This part holds a mower's blade motor and slides up and down with it, keeping water out of the space above; 20,000 a year. From the disc's axis and the blades' underside: the motor, 63 x 70 mm, stands at 32 mm with a 22 mm pilot, six M4 threads on a 50 mm circle and an 8 mm shaft pointing down through an 8 x 16 x 5 seal; two 8 mm rods stand 78 mm behind, 64 mm apart, with 8 x 10 x 10 bushes; the lead nut hangs 80 mm behind, below 124 mm, with M3 threads 16 mm apart; a 6 x 3 magnet sits 48 mm behind; against the underside, at 29 mm, a shield on three of the M4 threads clamps the 1.6 mm flange, 62 mm inside, of a rubber bellows that rises round the motor to the chassis. Blades travel 28 to 91 mm above ground between stops on the rods at 129 and 219 mm; a fixed ring of 65 mm radius reaches 151 mm, a plate lies at 226 mm, from 70 mm behind (from 37 mm behind within 22 mm of the midline), and stones push the disc with 80 N.

The motor hangs far below its guides, so bending decides the shape. 80 N at the blades, 128 mm below the arm, makes 10.2 N m. A flat 4 mm arm alone would see nearly 50 MPa; two girders, 2.4 mm thick and 16 mm high, bring it to about 20 MPa. PA6-GF30, injection moulded, bears that when damp.

The girders stand on top of the arm where it passes over the fixed ring, and continue beneath it where it passes under the plate.

The motor sits in a cup with a 3 mm wall. Two O-ring grooves, inside and outside the screw circle, keep water from the screw holes out of the cup, and a boss below holds the shaft seal.

Each sleeve is 27 mm long, which uses up the 90 mm between the stops less 63 mm of travel. It takes a bush at each end, in seats reamed to 10.1 mm so that both line up.

The part in FreeCAD (millimetres):

```python
"""Carriage. cored_only: as moulded, before the seats of the bushes are reamed."""

import math
import FreeCAD as App
import Part
from FreeCAD import Vector

NYLON_WALL = 3
MAGNET_D, MAGNET_H = 6, 3
BEAD = 0.4
DISC_Y = 180
HUB_TOP = 21
CUP_FLOOR = 29
SLEEVE_LOW = 101
ARM_LOW = 124
ARM_TOP = 128
BLADE_MOTOR_PCD = 50
CUP_R = 37
GIRDER_X, GIRDER_Y, GIRDER_H, GIRDER_T = 37, (-12, 16, 66), 16, 2.4  # from the disc's axis: start, full height, end
ROD_X = 32
ROD_Y = 258
SCREW_Y = 260
NUT_PITCH = 16
HOME_Y = 228
HOME_MAGNET_Z = ARM_TOP + 2


def both(half):
    """The points and their mirror images across the middle."""
    return [*half, *[(-c[0], *c[1:]) for c in half[::-1] if c[0]]]


def oblong(w, l):
    return [(sx * w / 2, sy * l / 2, 0) for sx, sy in ((1, -1), (1, 1), (-1, 1), (-1, -1))]


def circle_of(r, count, first=0):
    return [(r * math.cos(a), r * math.sin(a)) for a in (math.radians(first + 360 * k / count) for k in range(count))]


def at(places, shape):
    """A copy of the shape at each place (x, y)."""
    return [shape.translated(Vector(x, y, 0)) for x, y in places]


def outline(corners, grow=0.0, z=0.0):
    """A closed convex outline through counterclockwise corners (x, y, radius), grown all round."""
    points = [Vector(c[0], c[1], z) for c in corners]
    arcs, edges = [], []
    for k, corner in enumerate(corners):
        a = (points[k] - points[k - 1]).normalize()
        b = (points[(k + 1) % len(points)] - points[k]).normalize()
        na, nb = Vector(a.y, -a.x, 0), Vector(b.y, -b.x, 0)
        tip = points[k] + (na + nb) * (grow / (1 + na.dot(nb)))
        radius = corner[2] + grow if corner[2] else 0
        back = radius * math.tan(a.getAngle(b) / 2)
        middle = tip + (b - a).normalize() * (math.hypot(radius, back) - radius)
        arcs.append((tip - a * back, middle, tip + b * back, radius))
    for (first, middle, last, radius), following in zip(arcs, arcs[1:] + arcs[:1]):
        if radius:
            edges.append(Part.Arc(first, middle, last).toShape())
        edges.append(Part.LineSegment(last, following[0]).toShape())
    return Part.Wire(edges)


def prism(corners, *levels):
    """An extrusion with draft: each level is (height, how far the outline has grown there)."""
    return Part.makeLoft([outline(corners, grow, z) for z, grow in levels], True, True)


def post(d, root, tip, draft=0.6):
    """A round post along z, d across at its tip and thicker toward its root; a core pin has the same shape."""
    height = abs(tip - root)
    r_tip, r_root = d / 2, d / 2 + height * math.tan(math.radians(draft))
    if root < tip:
        return Part.makeCone(r_root, r_tip, height, Vector(0, 0, root))
    return Part.makeCone(r_tip, r_root, height, Vector(0, 0, tip))


def pin(d, z0, z1):
    return Part.makeCylinder(d / 2, z1 - z0, Vector(0, 0, z0))


def tube(outer, inner, z0, z1):
    return pin(outer, z0, z1).cut(pin(inner, z0, z1))


def rib(length, t, root, tip):
    """A drafted rib along y, t thick at its tip."""
    return prism(oblong(t, length), (root, abs(tip - root) * 0.01), (tip, 0))


def bead(r, root, tip):
    """A low ring that bites into flat rubber, its tip downward."""
    base = Vector(0, 0, tip)
    outer = Part.makeCone(r + 0.4, r + 0.7, root - tip, base)
    return outer.cut(Part.makeCone(r - 0.4, r - 0.7, root - tip, base))


MOTOR_FACE = CUP_FLOOR + NYLON_WALL
MOTOR_HOLES, SHIELD_HOLES = circle_of(BLADE_MOTOR_PCD / 2, 3, 90), circle_of(BLADE_MOTOR_PCD / 2, 3, 30)
RODS, NUT_Y = both([(ROD_X, ROD_Y - DISC_Y)]), SCREW_Y - DISC_Y
NUT_HOLES = both([(NUT_PITCH / 2, NUT_Y)])
BUSH_D = 10
BUSH_SEAT_D = 10.1
MOTOR_RINGS = (28, 57)
MOTOR_GROOVE = 1.1


def cup_body(depth=0):
    return post(2 * (CUP_R - depth), ARM_TOP + (depth > 0), CUP_FLOOR + depth, 0.8)


cored_only = False

start, full, end = GIRDER_Y
arm = both([(GIRDER_X + 2.5, start - 1, 2), (ROD_X + 9.5, NUT_Y + 12, 10)])
carriage = cup_body().fuse(prism(arm, (ARM_LOW, -0.08), (ARM_TOP, 0))).removeSplitter()
ribs = at(both([(ROD_X - 13, 60)]), rib(56, 2, ARM_TOP, ARM_TOP + 4))
# Two girders tie the cup to the sleeves: on top of the arm where it passes over the fixed ring, beneath it where it passes under the plate.
for x in (GIRDER_X, -GIRDER_X):
    profile = [(start, ARM_TOP), (full, ARM_TOP + GIRDER_H), (start - 2, ARM_TOP + GIRDER_H), (start - 2, ARM_TOP), (start, ARM_TOP)]
    slope = Part.Face(Part.makePolygon([Vector(x - 2, y, z) for y, z in profile])).extrude(Vector(4, 0, 0))
    girder = rib(end - start, GIRDER_T, ARM_TOP, ARM_TOP + GIRDER_H).translated(Vector(x, (start + end) / 2, 0))
    ribs.append(girder.cut(slope))
    ribs.append(rib(19, GIRDER_T - 0.2, ARM_LOW, SLEEVE_LOW + 3).translated(Vector(x, end + 0.5, 0)))
carriage = carriage.multiFuse(ribs).removeSplitter()
carriage = carriage.cut(cup_body(NYLON_WALL))

# Motor seat, and the pocket of the lip seal 8 x 16 x 5
carriage = carriage.fuse(post(22, CUP_FLOOR, HUB_TOP + 1.5)).removeSplitter()
for core in (pin(22.1, MOTOR_FACE - 1.5, MOTOR_FACE), pin(10, HUB_TOP, MOTOR_FACE), pin(16, HUB_TOP, HUB_TOP + 6.5)):
    carriage = carriage.cut(core)
carriage = carriage.cut(at(MOTOR_HOLES + SHIELD_HOLES, pin(4.5, CUP_FLOOR, MOTOR_FACE)))
carriage = carriage.cut([tube(bore + 3.8, bore - 0.4, MOTOR_FACE - MOTOR_GROOVE, MOTOR_FACE) for bore in MOTOR_RINGS])
carriage = carriage.fuse(bead(CUP_R - 3, CUP_FLOOR, CUP_FLOOR - BEAD))

carriage = carriage.multiFuse(at(RODS, post(15.6, ARM_LOW, SLEEVE_LOW))).removeSplitter()
seat = post(BUSH_D - 1, SLEEVE_LOW, ARM_TOP) if cored_only else pin(BUSH_SEAT_D, SLEEVE_LOW, ARM_TOP)
carriage = carriage.cut(at(RODS, seat))
carriage = carriage.cut(post(9, ARM_TOP, ARM_LOW).translated(Vector(0, NUT_Y, 0)))
carriage = carriage.cut(at(NUT_HOLES, pin(2 * 1.7, ARM_LOW, ARM_TOP)))

# pocket of the home magnet
home = Vector(0, HOME_Y - DISC_Y, 0)
carriage = carriage.fuse(post(10, ARM_TOP, HOME_MAGNET_Z + MAGNET_H).translated(home)).removeSplitter()
carriage = carriage.cut(pin(MAGNET_D + 0.1, HOME_MAGNET_Z, HOME_MAGNET_Z + MAGNET_H).translated(home))
carriage = carriage.cut(post(5, ARM_LOW, ARM_TOP - 1).translated(home))

result = carriage.removeSplitter()
Part.show(result)
```
